Technicians open a charging robot's pedestal through one side to reach the electrics. This part closes that opening. Positions are mm from the opening's middle, seen from outside, x to the right and y up.

- The opening is 222 × 370 mm in a flat steel wall. The flat area allows a cover up to 280 × 440 mm.
- A 3 mm foam gasket lies round it; spacers stop its squeeze at 2 mm.
- The wall has ten M4 threads: at (±121, 0), (±121, ±165) and (±45, ±195). Two M4 studs stand at (±95, 195).
- A snap-in pull with a body of 15.6 × 77.6 mm sits at (43, 33).
- An earth lead needs an M4 clinch nut at (−80, −130); the nut takes a 5.4 mm hole.
- A small magnet for the door switch is bonded inside.
- Outdoors, IP54. One person handles it.
- 100 a year.

A flat sheet is enough, because the wall is flat and the gasket does the sealing. I laser-cut it from 1.5 mm DC01, break its outer edge by 0.3 mm on the mill, since hands meet it, and powder coat it.

At 262 × 410 mm it overlaps the opening by 20 mm all round, which covers the gasket and puts the screws over it. It weighs 262 × 410 × 1.5 mm³ × 7.85 g/cm³ = 1.3 kg, so one person lifts it easily.

Ten screws, no more than 165 mm apart, hold the thin sheet down on the foam. A hinge and lock would open faster, but they would press the gasket unevenly. Instead the two upper holes hang the door on the studs, which leaves both hands free for the screws. All twelve holes are 4.5 mm.

The pull gets a 16 × 78 mm cut-out, and the clinch nut its 5.4 mm hole.

The part in build123d (millimetres):

```python
"""Service door."""

from functools import cache
from build123d import *

CABINET_W = 278
CABINET_D = 378
SHELL_T = 1.5
FRONT, BACK, SIDE = -CABINET_W / 2, CABINET_D - CABINET_W / 2, CABINET_W / 2
PLINTH_PROUD = 4
PLINTH_T = 2
DOOR_W, DOOR_H, DOOR_Y, DOOR_Z, DOOR_LAP = 262, 410, 26, 410, 20
GASKET_GAP = 2
DOOR_SCREW_Y = 45
DOOR_SCREW_Z = 165
DOOR_STUD_Y = 95
PULL, PULL_Y, PULL_Z = (20, 82), -17, 443
VENT_X = -30
PLINTH_EARTH_Z = 135
CLINCH_HOLE = 5.4
EDGE = 0.3  # cut edges that a hand meets are broken by this much
CLEARANCE = {3: 3.4, 4: 4.5, 5: 5.5, 6: 6.6, 8: 9}
CUT = Mode.SUBTRACT
DOWN = (Align.CENTER, Align.CENTER, Align.MAX)


def on_top(spots, z, flip=False):
    return [Pos(x, y, z) * Rot(180 * flip, 0, 0) for x, y in spots]


def drilled(places, d, depth):
    with Locations(*places):
        Cylinder(d / 2, depth, align=DOWN, mode=CUT)


def rounded_box(size, radius, at=Plane.XY, mode=Mode.ADD):
    """Stands on the plane, with its upright edges rounded."""
    with BuildSketch(at) as s:
        RectangleRounded(size[0], size[1], radius)
    extrude(s.sketch, size[2], mode=mode)


def wall(name, along, z, proud=0.0):
    """A place on the outside of a wall, looking out, with its y up."""
    origin, out = {"front": ((along, FRONT - proud, z), (0, -1, 0)), "back": ((along, BACK + proud, z), (0, 1, 0)),
                   "left": ((-SIDE - proud, along, z), (-1, 0, 0)), "right": ((SIDE + proud, along, z), (1, 0, 0))}[name]
    return Plane(origin, x_dir=Vector(0, 0, 1).cross(Vector(out)), z_dir=out).location


def door_spots():
    """The door's screws, from its middle."""
    side, end = (DOOR_W - DOOR_LAP) / 2, (DOOR_H - DOOR_LAP) / 2
    return [(i * side, j * DOOR_SCREW_Z) for i in (-1, 1) for j in (-1, 0, 1)] + [(i * DOOR_SCREW_Y, j * end) for i in (-1, 1) for j in (-1, 1)]


def stud_spots():
    """The door hangs on two studs while its screws are out."""
    return [(i * DOOR_STUD_Y, (DOOR_H - DOOR_LAP) / 2) for i in (-1, 1)]


def earth_seats():
    """Where the plinth, the shell and the door take their earth lugs: on clinch nuts, looking in."""
    spots = {"Plinth": wall("back", VENT_X, PLINTH_EARTH_Z, PLINTH_PROUD - PLINTH_T), "Shell": wall("left", DOOR_Y, DOOR_Z + (DOOR_LAP - DOOR_H) / 2, -SHELL_T),
             "Service door": wall("left", DOOR_Y + 80, DOOR_Z - 130, GASKET_GAP)}
    return {name: spot * Rot(180, 0, 0) for name, spot in spots.items()}


def outside_of(name, thickness):
    return earth_seats()[name] * Rot(180, 0, 0) * Pos(0, 0, thickness)


@cache
def make_door():
    with BuildPart() as p:
        rounded_box((DOOR_W, DOOR_H, SHELL_T), 12)
        chamfer(p.faces().sort_by(Axis.Z)[-1].edges(), EDGE)
        rounded_box((PULL[0] - 4, PULL[1] - 4, SHELL_T), 4, Plane((DOOR_Y - PULL_Y, PULL_Z - DOOR_Z, 0)), CUT)
        drilled(on_top(door_spots() + stud_spots(), SHELL_T), CLEARANCE[4], SHELL_T)
        drilled([wall("left", DOOR_Y, DOOR_Z, GASKET_GAP).inverse() * outside_of("Service door", SHELL_T)], CLINCH_HOLE, SHELL_T)
    return p.part


result = make_door()
```
